A robot's forearm joins a roll flange to a wrist whose mounting face lies 548 mm ahead, while a 28 mm drive tube spins inside. The rear flange has a 106 mm pilot bore and twelve M8 on a 123 circle, in threes 15 degrees apart about the four diagonals; the wrist has a 52 mm pilot bore, with a bearing shim to be backed 9.5 mm beyond the face, and eight M8 x 30 on a 106 circle, in fours 17 degrees apart at top and bottom; an 8 mm dowel clocks each joint, on the circle of its screws, at the top in the rear joint and on the left, looking forward, in the front one, and a 28 x 47 x 7 seal keeps wrist grease from running back. At the front face act 1 kN and 520 N m, two and a half times that in starts; users want M8 threads on top for their own equipment, it should be slim and light, and 1,000 a year are needed.

A slim, light, hollow piece with a flange at each end suits a sand casting in A356 round one straight core. The tube is 102 mm outside with 9 mm walls, so its section modulus is about 56,000 mm³. Where the rear ribs end, 378 mm behind the front face, the moment is 520 + 981 x 0.378 = 890 N m. That gives 16 MPa, or 40 MPa in starts, far below yield.

Four ribs run into the rear flange between the groups of screws, so they stiffen it and leave the heads free. The flange is 20 mm thick, with milled seats behind it for washers.

At the front the outside widens to 126 mm to leave metal for the eight M8 threads, and the bore narrows to 41 mm to carry the pilot and the seal. The pilot stands 9.5 mm proud to back the shim, and the seal sits at the bottom of a 26 mm deep bore in it. Two pads on top are milled flat and carry two M8 holes each.

The model, in CadQuery:

```python
"""Forearm. Its axis is y, with -y forward, x to the left and z up; the rear joint's face lies at y = -345 and the front one's at y = -893."""

import math
import cadquery as cq

FOREARM_LENGTH = 1025
LEAD_IN = 0.5  # chamfer on turned edges and bore mouths
PILOT_PLAY = 0.06  # comes off each spigot
TIGHT = 0.01  # of bearings and gears on their seats
BOLT, PITCH, TAP_DRILL, CLEARANCE = 8, 1.25, 6.8, 9  # M8: ISO 261; ISO 273, medium
WASHER_T = 1.6  # ISO 7092

FOREARM_ROOT = -345
FOREARM_FLANGE_T, FOREARM_CIRCLE = 20, 123
DOWEL_D, DOWEL_DRILL = 8, 7.8
ROOT_DOWEL_DEPTH, TIP_DOWEL_DEPTH = 12, 11
ROLL_FLANGE_BORE = 106
WRIST_JOINT = 132  # behind the wrist centre
FOREARM_TIP, FOREARM_D, FOREARM_WALL = WRIST_JOINT - FOREARM_LENGTH, 102, 9
FOREARM_PADS, FOREARM_PAD_TOP = (-556, -800), 64
FOREARM_SEAT_FLOOR, FOREARM_SEAT_WIDTH = 51.5, 14
WRIST_FLANGE_T, WRIST_CIRCLE = 11, 106
NECK_BORE_D = 52 - TIGHT
NECK_END, SHIM_T = 122, 0.5  # back of the rear neck bearing; a picked shim lies between it and the forearm's pilot
FOREARM_PILOT_END = NECK_END + SHIM_T - FOREARM_LENGTH
FOREARM_SEAL_BORE_D, FOREARM_SEAL_BORE_DEPTH = 47, 26


def polar(radius, angle):
    return radius * math.cos(math.radians(angle)), radius * math.sin(math.radians(angle))


def circle_of(count, diameter, start=0, spread=(0,)):
    """Places on a bolt circle; with spread, a group at each."""
    return [polar(diameter / 2, start + 360 * k / count + a) for k in range(count) for a in spread]


def turned(profile):
    """A closed profile of (diameter, y, corner radius) revolved about the y axis."""
    points = [(p[0] / 2, p[1]) for p in profile]
    sketch = cq.Sketch().polygon([*points, points[0]])
    for (x, y), p in zip(points, profile):
        if len(p) > 2:
            sketch = sketch.reset().vertices(cq.selectors.NearestToPointSelector((x, y, 0))).fillet(p[2])
    return cq.Workplane("XY").placeSketch(sketch.reset()).revolve(360, (0, 0, 0), (0, 1, 0))


def drilled(face, at, *steps):
    """What drill, tap and reamer take out below a face. The steps are (diameter, depth), and the last one ends in a drill point."""
    points, top = [(0, 0)], 0
    for d, depth in steps:
        points += [(d / 2, -top), (d / 2, -depth)]
        top = depth
    points.append((0, -top - 0.3 * steps[-1][0]))
    tool = cq.Workplane("XZ").polyline(points).close().revolve(360, (0, 0, 0), (0, 1, 0)).val()
    return face.pushPoints(at).eachpoint(lambda loc: tool.moved(loc), True)


def tapped(face, at, length, grip=0):
    """Threaded holes for bolts of that length, with their heads at the grip above the face."""
    thread = math.ceil(length - grip + 1.6 * PITCH)
    return drilled(face, at, (BOLT, thread), (TAP_DRILL, thread + 1.6 * PITCH))


def dowel_hole(face, at, depth):
    return drilled(face, at, (DOWEL_D, depth), (DOWEL_DRILL, depth + 1))


root, tip = FOREARM_ROOT, FOREARM_TIP
front_pilot, rear_pilot = NECK_BORE_D - PILOT_PLAY, ROLL_FLANGE_BORE - PILOT_PLAY

# body, with its pilots and joint faces
part = turned([
    (0, FOREARM_PILOT_END),
    (front_pilot - 2 * LEAD_IN, FOREARM_PILOT_END),
    (front_pilot, FOREARM_PILOT_END + LEAD_IN),
    (front_pilot, tip),
    (126, tip),
    (126, tip + 26, 6),
    (FOREARM_D, tip + 50, 30),
    (FOREARM_D, root - 26),
    (142, root - 21.5, 2),
    (142, root),
    (rear_pilot, root),
    (rear_pilot, root + 5 - LEAD_IN),
    (rear_pilot - 2 * LEAD_IN, root + 5),
    (0, root + 5),
])

# ribs behind the root flange
rib = turned([(90, root - 170), (FOREARM_D - 1, root - 170), (143, root - 26, 20), (143, root - 2), (90, root - 2)]).intersect(
    cq.Workplane("XZ").polyline([(-26, 36), (26, 36), (11, 73), (-11, 73)]).close().extrude(-root + 180)
)
for angle in (0, 90, 180, 270):
    part = part.union(rib.rotate((0, 0, 0), (0, 1, 0), angle))

# pads for equipment
pad = (
    cq.Workplane("XY", origin=(0, 0, 30))
    .rect(56, 240)
    .extrude(FOREARM_PAD_TOP - 30, taper=18)
    .intersect(
        cq.Workplane("YZ")
        .polyline([(84, 30), (84, 47), (24, 70), (-24, 70), (-84, 47), (-84, 30)])
        .close()
        .extrude(40, both=True)
    )
)
for y in FOREARM_PADS:
    part = part.union(pad.translate((0, y, 0)))

# core and seal bore
bore = FOREARM_D - 2 * FOREARM_WALL
part = part.cut(turned([
    (0, FOREARM_PILOT_END),
    (FOREARM_SEAL_BORE_D + 2 * LEAD_IN, FOREARM_PILOT_END),
    (FOREARM_SEAL_BORE_D, FOREARM_PILOT_END + LEAD_IN),
    (FOREARM_SEAL_BORE_D, FOREARM_PILOT_END + FOREARM_SEAL_BORE_DEPTH),
    (41, FOREARM_PILOT_END + FOREARM_SEAL_BORE_DEPTH),
    (41, tip + 20),
    (bore, tip + 40, 10),
    (bore, root + 70),
    (0, root + 85),
]))

# seats for the bolt heads of the root flange
seat = FOREARM_ROOT - FOREARM_FLANGE_T
seat_cut = cq.Workplane("XY", origin=(0, seat, FOREARM_SEAT_FLOOR)).box(
    160, FOREARM_SEAT_WIDTH, 90 - FOREARM_SEAT_FLOOR, centered=(True, False, False)
).translate((0, -FOREARM_SEAT_WIDTH, 0))
for angle in (45, 135, 225, 315):
    part = part.cut(seat_cut.rotate((0, 0, 0), (0, 1, 0), angle))

# holes
root_holes = (
    cq.Workplane("XZ", origin=(0, root, 0))
    .pushPoints(circle_of(4, FOREARM_CIRCLE, 45, (-15, 0, 15)))
    .circle(CLEARANCE / 2)
    .extrude(FOREARM_FLANGE_T)
)
wrist_holes = tapped(
    cq.Workplane("XZ", origin=(0, tip, 0)),
    circle_of(2, WRIST_CIRCLE, 90, (-25.5, -8.5, 8.5, 25.5)),
    30,
    WRIST_FLANGE_T + WASHER_T,
)
pad_holes = tapped(
    cq.Workplane("XY", origin=(0, 0, FOREARM_PAD_TOP)),
    [(0, y + a) for y in FOREARM_PADS for a in (-20, 20)],
    10,
)
root_dowel = dowel_hole(cq.Workplane("ZX", origin=(0, root, 0)), [(FOREARM_CIRCLE / 2, 0)], ROOT_DOWEL_DEPTH)
tip_dowel = dowel_hole(cq.Workplane("XZ", origin=(0, tip, 0)), [(WRIST_CIRCLE / 2, 0)], TIP_DOWEL_DEPTH)

result = part.cut(root_holes).cut(wrist_holes).cut(pad_holes).cut(root_dowel).cut(tip_dowel)
```
